In a micro servo, the upper ends of two fixed gear pins are held by the plastic cover. This part sits between pin and plastic and spreads the load.

- Seat in the cover: 2.5 mm bore, moulded to ±0.035 mm, 1.15 mm deep from the cover's ceiling, with a 0.1 mm chamfer at its mouth. The part must stay in when the cover is taken off.
- Pin: 1.02 mm, hardened and ground, with a 0.2 mm chamfer. Its end stands 1.05 mm above the ceiling. It must slip in and out by hand, with as little play as possible, as play adds to the servo's backlash.
- A gear turns 0.2 mm below the ceiling and must not be touched.
- Load: 118 N sideways at a stall, about 36 N lasting; the pin doesn't turn.
- Each servo takes two, so 100,000 a year.

The pin's tip bears over about 0.85 mm, so 118 N would press on bare plastic with 118 / (1.02 × 0.85) = 136 MPa. At the seat's 2.5 mm the same load gives 56 MPa. That is the whole purpose of the bush.

I turn it from C360 brass bar, which cuts cleanly at this size, and knurl it to 2.58 mm, 0.08 mm over the nominal seat. A 2.52 mm knurl would be too little: in the widest seat, 2.535 mm, the bush would be 0.015 mm loose and could drop out when the cover is off. At 2.58 mm the knurl is 0.045 mm over the widest seat and 0.115 mm over the narrowest. The end that enters first has a 0.2 mm chamfer.

It is 1.25 mm long: 1.15 mm in the seat and 0.1 mm below the ceiling, which still leaves 0.1 mm to the gear.

The bore is sized to 1.03 mm after turning. It leaves the pin 0.01 mm of play, so the cover comes off by hand, and a 0.1 mm countersink helps the tip in.

The part in build123d (millimetres):

```python
"""Pin bush. Its lower end is at z = 0, 0.1 mm below the cover's ceiling; the upper end enters the seat first."""

from build123d import *

TIP_LEAD, MOUTH_LEAD = 0.2, 0.1  # chamfer of the end that enters the seat, countersink of the bore
END_BORE = 1.03
BUSH_D, BUSH_L, BUSH_GRIP = 2.5, 1.25, 0.08  # knurled outside; grips in the widest seat too
UP = (Align.CENTER, Align.CENTER, Align.MIN)
bore = END_BORE
length = BUSH_L

with BuildPart() as bush:
    Cylinder((BUSH_D + BUSH_GRIP) / 2, length, align=UP)
    chamfer(bush.edges().group_by(Axis.Z)[-1], TIP_LEAD)
    with Locations(Rot(180, 0, 0)):
        CounterSinkHole(bore / 2, bore / 2 + MOUTH_LEAD, length, 90)

result = bush.part
```
